This piece joins a delta robot's rotary axis to whatever gripper the customer fits. Above it is a reducer shaft, 13 mm across and 22 mm long below its collar, with a 5 mm key reaching 8.6 mm from the axis over 18 mm, and an M4 thread in its end. Below, 80 mm under the collar, the gripper needs an ISO 9409-1-31.5-4-M5 face with a 20 mm recess and a 5 mm dowel hole. The load is 3 kg at 3 g, centred 40 mm below that face, with 9 N m of torque. 100 are made a year.

All of this moves, so I use 6061 and keep the stem slim: 24 mm across, opening into a 40 mm flange 9 mm thick.

The hub's 13 mm bore is 22.5 mm long, half a millimetre more than the shaft. A washer on the shaft's end screw therefore presses on the hub and clamps it against the collar. The washer goes in through a 19 mm bore from below, which also removes weight.

That bore leaves a 2.5 mm wall. The load, 88 N at 97.5 mm, bends it with 8.6 N m, or about 10 MPa. At 9 N m the key presses on the hub with 1.4 kN, about 37 MPa. An M4 set screw opposite the keyway takes up the play.

It is turned from both ends, the keyway is broached, and the ISO holes are drilled in a jig.

The part in CadQuery (millimetres):

```python
"""Tool flange. The end washer clamps its hub against the collar of the reducer's shaft. The key turns it, and a set screw takes up the play.
Z points up along the shaft's axis, and the collar is at z = -50."""

import cadquery as cq

LEAD_IN = 0.5
TOOL_SHAFT_D = 13
TOOL_SHAFT_END = -72
TOOL_KEY_W = 5
TOOL_KEYWAY_R = 8.8
STEM_BORE = 19
STEM_D = 24
STEM_TOP = -50
TOOL_Z = -130
SET_SCREW_Z = -61
TOOL_D, TOOL_T, TOOL_PCD, TOOL_RECESS_D, TOOL_DOWEL_D = 40, 9, 31.5, 20, 5  # ISO 9409-1-31.5-4-M5

TOOL_DOWEL = (TOOL_PCD / 2, 0)
FLANGE_PROFILE = [(STEM_D / 2 - 0.5, STEM_TOP), (STEM_D / 2, STEM_TOP - 0.5), (STEM_D / 2, TOOL_Z + TOOL_T),
                  (TOOL_D / 2 - 0.5, TOOL_Z + TOOL_T), (TOOL_D / 2, TOOL_Z + TOOL_T - 0.5), (TOOL_D / 2, TOOL_Z)]
TOOL_RECESS_H, HUB_END_Z = 4, TOOL_SHAFT_END - 0.5
BORE_PROFILE = [(TOOL_RECESS_D / 2 + LEAD_IN, TOOL_Z), (TOOL_RECESS_D / 2, TOOL_Z + LEAD_IN),
                (TOOL_RECESS_D / 2, TOOL_Z + TOOL_RECESS_H), (STEM_BORE / 2, TOOL_Z + TOOL_RECESS_H),
                (STEM_BORE / 2, HUB_END_Z), (TOOL_SHAFT_D / 2, HUB_END_Z),
                (TOOL_SHAFT_D / 2, STEM_TOP - LEAD_IN), (TOOL_SHAFT_D / 2 + LEAD_IN, STEM_TOP)]

keyway = cq.Workplane("XY", origin=(0, 0, HUB_END_Z)).box(
    TOOL_KEYWAY_R, TOOL_KEY_W, STEM_TOP - HUB_END_Z, centered=(False, True, False))
tool_screws = (
    cq.Workplane("XY", origin=(0, 0, TOOL_Z))
    .polarArray(TOOL_PCD / 2, 45, 360, 4)
    .circle(5 / 2)
    .extrude(TOOL_T)
)
dowel = cq.Workplane("XY", origin=(0, 0, TOOL_Z)).center(*TOOL_DOWEL).circle(TOOL_DOWEL_D / 2).extrude(TOOL_T)
set_screw = cq.Workplane("YZ", origin=(0, 0, SET_SCREW_Z)).circle(4 / 2).extrude(-STEM_D / 2)

flange = (
    cq.Workplane("XZ")
    .polyline(FLANGE_PROFILE + BORE_PROFILE)
    .close()
    .revolve(360, (0, 0, 0), (0, 1, 0))
    .cut(keyway)
    .cut(tool_screws)
    .cut(dowel)
    .cut(set_screw)
)

result = flange
```
